Each wheel of an outdoor robot runs on a shaft carried outside the hull's side plate. This part holds the shaft's bearings. Distances run outward from the plate's face.

- Plate: bore 60 mm, free for 4.5 mm of depth; the pilot of the wheel's reducer, behind the plate, fills the rest. M8 screws on a 104 mm circle: four at 45°, which run through plate and hull into the reducer, and two level with the axis, which end in the plate. Two flush screw heads begin 39.8 mm from the axis. The plate ends 63 mm below the axis.
- Two bearings, 30 × 62 × 16, at 40 to 56 and 107 to 123 mm, with a loose spacer between their outer rings. The shaft comes in from outside with both fitted.
- A 62 mm bore circlip outside them, and a 40 × 62 × 7 shaft seal ending at 136 mm.
- An O-ring, 72 × 2.5, against the plate.
- An M6 hose nipple on top, 32 mm out.
- Beyond 131 mm, turning screw heads sweep everything outside 84 mm diameter.
- Wheel load: 1,100 N upward at 164 mm, with 880 N sideways at 215 mm radius.
- Rain and dirt; 240 a year.

Everything here is round about one axis, so it is turned from 6061-T6 bar. One 62 mm bore runs from the outer end to a shoulder at 40 mm. Both bearings and the seal sit in it, cut in one chucking and therefore in line. A groove at 123 mm takes the circlip.

The barrel is 80 mm across, which passes the turning screw heads by 2 mm and leaves 9 mm of wall round the bearings. At the bore's shoulder it sees about 325 N m over 32,100 mm³, or 10 MPa, where 6061-T6 yields at about 240 MPa: strength is ample.

The flange is 124 mm across, just inside the plate's lower edge, and 12 mm thick. The wheel's load tips it about its edge and pulls the two farthest screws with about 2.1 kN each. A pilot 3.5 mm long centres the housing.

The O-ring groove ends 39 mm from the axis, inside the flush screw heads and all the bolt holes, so none of them can leak past it to the bearings. They can still leak into the hull: rain that creeps under the flange's rim or under the M8 screws' heads reaches the holes that run through the plate. So the flange must be bedded on non-setting sealant outside the O-ring, and all six screws sealed under their heads. The M6 breather hole opens behind the inner bearing.

CAD program (FreeCAD, mm):

```python
"""Bearing housing; z runs outward from the plate's face, and y is up."""

import math
import FreeCAD as App
import Part
from FreeCAD import Vector

CLEAR = {3: 3.4, 4: 4.5, 5: 5.5, 6: 6.6, 8: 9, 10: 11}  # ISO 273 medium clearance holes


def polar(r, angles):
    return [(r * math.cos(math.radians(a)), r * math.sin(math.radians(a))) for a in angles]


PILOT_D, PILOT_L = 60, 3.5  # centres both housing and reducer
FLANGE_D, FLANGE_T, HOUSING_D, HOUSING_L = 124, 12, 80, 136
REDUCER_BOLTS = polar(52, (45, 135, 225, 315))
HOUSING_BOLTS = polar(52, (0, 180))
ORING_D, ORING_CORD, ORING_GROOVE_W, ORING_GROOVE_H = 72, 2.5, 3.4, 1.9
WHEEL_BEARING = (30, 62, 16)  # 6206
INNER_BEARING_Z, OUTER_BEARING_Z = 40, 107
COLLAR_Z = OUTER_BEARING_Z + WHEEL_BEARING[2]
BORE_GROOVE = (65, COLLAR_Z, COLLAR_Z + 2.15)  # DIN 472 62 x 2
BREATHER_Z = 32
HOUSING_OUTSIDE = [(PILOT_D - 0.02, -PILOT_L, 0.5), (PILOT_D - 0.02, 0), (FLANGE_D, 0, 0.5), (FLANGE_D, FLANGE_T, 1), (HOUSING_D, FLANGE_T, 2), (HOUSING_D, HOUSING_L, 2)]
HOUSING_INSIDE = [(50, -PILOT_L), (50, INNER_BEARING_Z), (WHEEL_BEARING[1], INNER_BEARING_Z), (WHEEL_BEARING[1], HOUSING_L, 1)]


def broken(profile):
    """A turned profile with its chamfers drawn out as (diameter, z); its two ends run out into the end faces."""
    ends = [(profile[0][0] - 20, profile[0][1]), *profile, (profile[-1][0] - 20, profile[-1][1])]
    points = []
    for before, here, after in zip(ends, ends[1:], ends[2:]):
        for other in (before, after) if len(here) > 2 else (here,):
            dr, dz = (other[0] - here[0]) / 2, other[1] - here[1]
            share = here[2] / math.hypot(dr, dz) if len(here) > 2 else 0
            points.append((here[0] + 2 * dr * share, here[1] + dz * share))
    return points


def broken_bore(profile):
    """The same for a bore, whose ends open outward."""
    return [(-d, z) for d, z in broken([(-d, *rest) for d, *rest in profile])]


def half_section(outside, inside):
    """The face that a turned piece is revolved from."""
    outline = broken(outside) + broken_bore(inside)[::-1]
    points = [Vector(d / 2, 0, z) for d, z in outline]
    return Part.Face(Part.makePolygon(points + points[:1]))


def turned(outside, inside):
    return half_section(outside, inside).revolve(Vector(0, 0, 0), Vector(0, 0, 1), 360)


def groove(d, z0, z1, to):
    """A ring groove between diameters d and to."""
    return turned([(max(d, to), z0), (max(d, to), z1)], [(min(d, to), z0), (min(d, to), z1)])


ORING_R = (ORING_D + ORING_CORD) / 2


def make_bearing_housing():
    housing = turned(HOUSING_OUTSIDE, HOUSING_INSIDE)
    housing = housing.cut(groove(*BORE_GROOVE, 60))
    housing = housing.cut(groove(2 * ORING_R - ORING_GROOVE_W, 0, ORING_GROOVE_H, 2 * ORING_R + ORING_GROOVE_W))
    for x, y in REDUCER_BOLTS + HOUSING_BOLTS:
        housing = housing.cut(Part.makeCylinder(CLEAR[8] / 2, FLANGE_T, Vector(x, y, 0)))
    # the breather starts 1 mm outside the round wall
    breather = Part.makeCylinder(6 / 2, HOUSING_D / 4 + 1, Vector(0, HOUSING_D / 2 + 1, BREATHER_Z), Vector(0, -1, 0))
    return housing.cut(breather)


result = make_bearing_housing()
Part.show(result)
```
